Wires from a folding arm pass up through a slot in a plastic deck to a circuit board. Something in that slot must hold them, so that folding the arm doesn't work their solder joints.

- The slot is 2.7 x 10.5 mm, in a deck 1.5 mm thick.
- Wires: three of 1.4 mm, and a pair of 0.8 mm each.
- Above the deck, a cover's wall stands 1.45 mm from the slot's long centre line, on the outboard side.
- Below it, at the slot's ends, a channel's walls stand 0.77 mm inboard and 1.5 mm outboard of that line; the channel reaches 6.3 mm each way from the slot's middle.
- It goes on before the wires are soldered, and in by hand.
- 40,000 a year.

Silicone grips insulation without cutting it and bends enough to snap in. I press it between two mould halves round a comb of four pins, which form the holes.

Three holes are 1.2 mm, and the fourth is 1.1 mm for the pair. They stand in a row at 2.3 mm, which leaves at least 1.1 mm of rubber between them. Holes of the wires' own size wouldn't hold them: one of 1.4 mm doesn't squeeze its wire, and one of 1.6 mm is 5.0 mm round, while a band drawn tight about the pair measures 4.1 mm. In the smaller holes the wires stretch the rubber by 17% and 19%.

The walls beside the slot leave no room for a lip all round. So the lips reach out only at the two ends, by 0.8 mm, above and below the deck. The lower lip is 1.5 mm wide, which lets it enter the channel and makes it the softer one to push through. It doesn't run on under the holes, where it couldn't be moulded soundly: the pins would leave only 0.15 to 0.2 mm of rubber at each side. So it is two feet, which reach 0.8 mm in from the slot's ends. That leaves 0.4 mm of the mould's steel between a foot and the nearest pin; feet that reach in 1 mm would leave only 0.2 mm.

The part in build123d (millimetres):

```python
"""Wire grommet. Is slid over a rear arm's wires, snaps into the deck and grips them.

It is drawn in its place in the aircraft: the slot's middle lies at x = 25.15, y = 37.75, the deck's top at z = 86, and +x points outboard.
"""

import math
from build123d import *

WALL = 1.5
DECK = 86
GROMMET_X, GROMMET_Y, GROMMET_LIP, GROMMET_PITCH = (23.8, 26.5), (32.5, 43), 0.8, 2.3  # for a rear arm's wires
GROMMET_BORE, GROMMET_PAIR_BORE = 1.2, 1.1  # tight on a wire of 1.4, and on a pair of 0.8 each
CUT = Mode.SUBTRACT
FAR = 300


def slope(degrees):
    return math.tan(math.radians(degrees))


def block(x=(-FAR, FAR), y=(-FAR, FAR), z=(-FAR, FAR)):
    """A box between limits; what isn't given is open."""
    (x0, x1), (y0, y1), (z0, z1) = sorted(x), sorted(y), sorted(z)
    return Solid.make_box(x1 - x0, y1 - y0, z1 - z0, Plane((x0, y0, z0)))


def peg(d, z0, z1, at=(0, 0), draft=0.0):
    """An upright pin, d across at z0, that narrows toward z1 by its draft."""
    base, tall = Plane((*at, z0), x_dir=(1, 0, 0), z_dir=(0, 0, math.copysign(1, z1 - z0))), abs(z1 - z0)
    return Solid.make_cone(d / 2, d / 2 - tall * slope(draft), tall, base) if draft else Solid.make_cylinder(d / 2, tall, base)


def grommet_holes():
    """Three for the motor's wires, and one for the lamp's pair."""
    return [((sum(GROMMET_X) / 2, sum(GROMMET_Y) / 2 + (k - 1.5) * GROMMET_PITCH), d) for k, d in enumerate((GROMMET_BORE, GROMMET_BORE, GROMMET_BORE, GROMMET_PAIR_BORE))]


low, lips = DECK - WALL, (GROMMET_Y[0] - GROMMET_LIP, GROMMET_Y[1] + GROMMET_LIP)
with BuildPart() as grommet:
    add([block(GROMMET_X, GROMMET_Y, (low, DECK)), block(GROMMET_X, lips, (DECK, DECK + GROMMET_LIP))])
    feet = [(lips[0], GROMMET_Y[0] + GROMMET_LIP), (GROMMET_Y[1] - GROMMET_LIP, lips[1])]  # the lower lip, clear of the holes
    add([block((GROMMET_X[0] + 0.6, GROMMET_X[1] - 0.6), y, (low - GROMMET_LIP, low)) for y in feet])
    add([peg(d, low - 1, DECK + 1, at) for at, d in grommet_holes()], mode=CUT)

result = grommet.part
```
